Thin lower wing skins on an unmanned aircraft flutter and buckle unless something stiffens them between the ribs. Nine stiffeners do this inside each inner wing panel.

- The skin is 0.38 mm aluminium, practically flat along the stiffener.
- Datum: the aircraft's centreline, y outboard. The stiffeners run parallel to the leading edge, swept 15.5°.
- Ribs at y = 195, 337, 479, 621, 763, 905 and 1,043 can be notched to suit.
- A cutout in the skin starts at y = 1,046; end before it.
- Each stiffener supports a strip of skin up to 65 mm wide, under 1.2 kPa of air load, with a factor of 1.5.
- Weight matters more than anything else here.
- Dry inside, but with wide temperature swings.
- 216 a year.

Bending between ribs sets the size. They stand 142 mm apart, or 147 mm along the sweep. The air load is 0.0012 x 65 = 0.078 N/mm, which gives 0.078 x 147² / 8 = 211 N·mm.

I use straight-grained spruce, 3 mm wide and 8 mm deep. Its section of 32 mm³ sees 6.6 MPa, or 10 MPa with the factor, far below what spruce bears. Set on edge, it puts its depth where stiffness is needed. The whole strip weighs about 10 g.

It runs from y = 194 to 1,045, which is 883 mm along the sweep. That spans all seven ribs and stops short of the cutout. The ends are sawn square, so one piece fits every position in both wings. With 216 a year, plain sawn strip with no holes or shaping keeps the work small. The narrow face is bonded to the skin.

The part in build123d (millimetres):

```python
"""Root bottom stringer."""

import math
from functools import cache
from build123d import *

PARTING = 0.08  # what each of two ribs that lie face to face gives up to their glue line
SWEEP = 15.5
SWEEP_COS = math.cos(math.radians(SWEEP))
JOINT_Y = 1300
PANEL = 1240
RIB_T = 4
END_RIB = RIB_T / 2 + PARTING  # ribs lie face to face where two skins meet
ROOT_RIB_YS, PANEL_RIB_YS = (195, 337, 479, 763, JOINT_Y - 3), (END_RIB, 298, 595, 770, PANEL - END_RIB)
ROOT_FOAM_YS = (621, 905, 1043)
STRINGER = (3, 8)
STRINGER_YS = {"Root top": (ROOT_RIB_YS[0] - 1, ROOT_RIB_YS[-1] + 1), "Root bottom": (ROOT_RIB_YS[0] - 1, ROOT_FOAM_YS[-1] + 2), "Panel": (1, PANEL - 1),
               "Inboard": (1, PANEL_RIB_YS[2] + 1), "Outboard": (PANEL_RIB_YS[3] - 1, PANEL - 1)}  # from y, to y


def stringer_length(kind):
    start, end = STRINGER_YS[kind]
    return (end - start) / SWEEP_COS


def stringer(kind):
    """Here y runs along the strip from its own middle, not from the aircraft's centreline.
    It is drawn upside down: the narrow face on top, at z = 0, is the one bonded to the lower skin."""
    with BuildPart() as part:
        with BuildSketch(Plane.XZ):
            Rectangle(*STRINGER, align=(Align.CENTER, Align.MAX))
        extrude(amount=stringer_length(kind) / 2, both=True)
    return part.part


@cache
def make_root_bottom_stringer():
    return stringer("Root bottom")


result = make_root_bottom_stringer()
```
